The outer shell of a robot fingertip touches whatever the hand catches: balls, bars and handles, with pushes of up to 57 N and 0.15 kg held. It ends 45 mm from the joint axis, and all positions here are measured from that axis along the finger. Inside, it fits over a yoke with two arms, rounded to 13.78 mm across, from 8 to 23 mm; their M2 threads face sideways at 14 and 20.5 mm. A strip is held on its back by M1.6 screws at 13.5, 22.75 and 32 mm. A thin sensor sheet may be wrapped round it between 10.5 and 35 mm. Two 1.8 mm holes in the palm side, at 12.5 and 32 mm, are kept for a sensor. When the joint bends 90°, the shell swings down beside the link's end face, which lies 8.7 mm behind the axis and is 20 mm across. It should be light, as it moves fast. The yearly need is 30.

Folding sets the diameter. At 90° the shell's side lies along the link's end face, so its radius must stay under 8.7 mm. I take 8.5 mm, a 17 mm cylinder with a full round dome, which also gives the sensor sheet a plain surface. The sheet starts 0.5 mm beyond the end face's edge, so its thickness doesn't count here.

The bore is 13.8 mm up to 24 mm from the axis, a sliding fit on the yoke's arms, and then 13.5 mm. That leaves walls of 1.6 and 1.75 mm. The M1.6 threads for the strip get at least four turns, and the four M2 heads can be sunk flush. Towards the dome the bore ends in a cone, which keeps the wall near 1.5 mm at its thinnest. Two 1.8 mm holes go through the palm side.

Thirty a year don't pay for a mould. The shell is bored from its open end and turned round for the dome, in 6061 for low mass.

The part in FreeCAD (millimetres):

```python
"""Fingertip cover."""

import math
import FreeCAD as App
import Part
from FreeCAD import Vector

TIP = 45
LEAD_IN = 0.3
FLUSH = 0.1  # countersunk heads lie this far under the face
SUNK_HEAD = {1.6: 2.5, 2: 3, 2.5: 5.6}
COVER_D, COVER_FROM = 17, 8
COVER_SEAT_D, COVER_SEAT_TO, COVER_BORE, COVER_BORE_TO = 13.8, 24, 13.5, 38.5
COVER_SENSOR_HOLES = (12.5, 32)
END_SCREWS = (14, 20.5)
TIP_STRIP_SCREWS = (13.5, 22.75, 32)
UP = (0, 1, 0)
DOWN = (0, -1, 0)
SIDES = (-1, 1)
OVERRUN = 1  # cutters start this far outside the mouth of their hole


def drilling(at, along, d, depth, sink=0):
    """A hole from its mouth inward. sink: diameter of its countersink."""
    along = Vector(*along)
    start = Vector(*at) - along * OVERRUN
    cutters = [Part.makeCylinder(d / 2, depth + OVERRUN, start, along)]
    if sink:
        cutters.append(Part.makeCone(sink / 2 + OVERRUN, d / 2, (sink - d) / 2 + OVERRUN, start, along))
    return cutters


def sunk(at, along, d, depth):
    """Clearance hole for a countersunk screw of size d."""
    return drilling(at, along, round(d * 1.1, 1), depth, sink=SUNK_HEAD[d] + 2 * FLUSH)


COVER_HOLES = [sunk((s * COVER_D / 2, 0, z), (-s, 0, 0), 2, 2) for s in SIDES for z in END_SCREWS]
COVER_TAPS = [drilling((0, COVER_D / 2, z), DOWN, 1.6, 2) for z in TIP_STRIP_SCREWS]
COVER_PORTS = [drilling((0, -COVER_D / 2, z), UP, 1.8, 2) for z in COVER_SENSOR_HOLES]


def turn(edges):
    """Revolves a closed profile in the XZ plane about Z."""
    return Part.Face(Part.Wire(edges)).revolve(Vector(0, 0, 0), Vector(0, 0, 1), 360)


def polyline(points):
    """Edges through points of (radius, z)."""
    return Part.makePolygon([Vector(x, 0, z) for x, z in points]).Edges


COVER_INSIDE = [(COVER_SEAT_D / 2 + LEAD_IN, COVER_FROM), (COVER_SEAT_D / 2, COVER_FROM + LEAD_IN), (COVER_SEAT_D / 2, COVER_SEAT_TO), (COVER_BORE / 2, COVER_SEAT_TO + 0.5)]

r = COVER_D / 2
outline = polyline([(0, TIP), (0, COVER_FROM), (r - LEAD_IN, COVER_FROM), (r, COVER_FROM + LEAD_IN), (r, TIP - r)])
dome = Part.Arc(Vector(r, 0, TIP - r), Vector(r * math.sqrt(0.5), 0, TIP - r + r * math.sqrt(0.5)), Vector(0, 0, TIP)).toShape()
cover = turn(outline + [dome])
cover = cover.cut(turn(polyline([(0, COVER_FROM), *COVER_INSIDE, (COVER_BORE / 2, COVER_BORE_TO), (0, COVER_BORE_TO + 0.3 * COVER_BORE), (0, COVER_FROM)])))
for hole in COVER_HOLES + COVER_TAPS + COVER_PORTS:
    for cutter in hole:
        cover = cover.cut(cutter)

result = cover.removeSplitter()
Part.show(result)
```
